- Closes the top of a 150 bore air cylinder and is the piston's upper stop.
- Datum: cylinder axis, and the barrel's end face z = 0.
- Barrel: 160 outside; its end is a spigot 158.9 across and 8.5 long with an O-ring. The end face must bear metal on metal.
- Tie rods: four M12 at x, y = ±68, ending at z = 43, tightened to 12.5 kN each. Washer and nut take 13.3.
- Piston: a central boss, 50 across, lands on the cap with up to 13.1 kN.
- Air: up to 0.8 MPa through one G1/4 port, which must stay open with the piston up.
- Yearly quantity: 12.

A square plate reaches all four tie rods: 175 x 175 x 35 with 20 mm corners, milled from 6061-T6 and powder coated. The recess, the port and the washers' seats are masked and stay bare: the spigot has only 0.08 of play across, which a coat of 0.06 to 0.1 on the wall would fill, and the end face must meet metal.

The barrel sits in a recess of 159, 8 deep. Its spigot is 8.5 long, so the end face bears and the shoulder stays 0.5 clear. Above the recess 27 mm remain, and the rods stand 16 proud for washer and nut.

The worst case is the piston landing on the cap. Across the middle, half the forces give 25.0 kN × 68 − 18.4 kN × 49 − 6.6 kN × 10.6 = 727 N m. On (175 − 13) × 27² / 6, less the port, that is 37 MPa, far below the alloy's yield of about 275.

The port is 50 mm off the axis. It runs from 43 to 57 mm out, between the piston's boss (25) and the bore (75), so the boss can't cover it.

CAD program (CadQuery, mm):

```python
"""Press cap. Heights count from the machine's deck: the barrel's end face, z = 0 in the brief, lies at z = 508 here."""

import cadquery as cq

CLEAR = {3: 3.4, 4: 4.5, 5: 5.5, 6: 6.6, 8: 9, 10: 11, 12: 13.5}
G14 = (13.16, 1.337)
LEAD_IN = 0.5
CAP_W, CAP_R, CAP_Z, TIE_RODS, TIE_D = 175, 20, (500, 535), (-68, 68), 12
SEAT_D = 159
SEAT_DEEP = 8
CAP_PORT_X = 50

low, top = CAP_Z

cap = (
    cq.Workplane("XY", origin=(0, 0, low))
    .rect(CAP_W, CAP_W)
    .extrude(top - low)
    .edges("|Z")
    .fillet(CAP_R)
)

# An H7 hole with a lead-in
cap = (
    cap.faces("<Z")
    .workplane(origin=(0, 0, low))
    .hole(SEAT_D, SEAT_DEEP)
    .faces("<Z")
    .edges(cq.selectors.RadiusNthSelector(-1))
    .chamfer(LEAD_IN)
)

cap = (
    cap.faces(">Z")
    .workplane(origin=(0, 0, top))
    .pushPoints([(x, y) for x in TIE_RODS for y in TIE_RODS])
    .hole(CLEAR[TIE_D])
    .faces(">Z")
    .workplane(origin=(0, 0, top))
    .pushPoints([(CAP_PORT_X, 0)])
    .hole(G14[0])
)

result = cap
```
